- Keeps a toy car's wheel away from the body, at three of its four wheels.
- Datum: the body's side face.
- A 2.0 mm steel axle passes through, from a hole whose mouth is countersunk to 2.8 mm.
- The wheel's boss, 5 mm across, ends 12.0 mm from the datum.
- The axle needs about 0.3 mm of end play here.
- Turns at up to about 500 rpm, dry; carries only light side pushes.
- Slipped on loose by a child, either way round.
- 60,000 a year.

The piece is a plain sleeve, so a mould would be wasted on it. It is sawn from stock polyethylene tube, which slides well against both the body and the steel without grease.

The length is 11.7 mm, the 12.0 mm gap less 0.3 mm of play. It is the only size that has to be held.

The tube is 4 mm outside and 2.5 mm inside. The outside covers the 2.8 mm countersink, so the end rests on the flat wall and cannot dip into the hole, and it stays within the 5 mm boss. The inside leaves 0.5 mm over the axle, so a child threads it on easily and a slightly crooked saw cut does no harm.

The part in CadQuery (millimetres):

```python
"""Spacer."""

import cadquery as cq

END_PLAY = 0.3  # each side of a block
SPACER_D, SPACER_BORE = 4, 2.5  # stock tube
BLOCK_W = 20
BOSS_OUT = 4.5
WHEEL_X = 26.5  # the open side, from the car's middle
SIDE_X = BLOCK_W / 2
THRUST_X = SIDE_X + END_PLAY
SPACER_L = WHEEL_X - BOSS_OUT - THRUST_X

result = (
    cq.Workplane("XY")
    .circle(SPACER_D / 2)
    .circle(SPACER_BORE / 2)
    .extrude(SPACER_L)
)
```
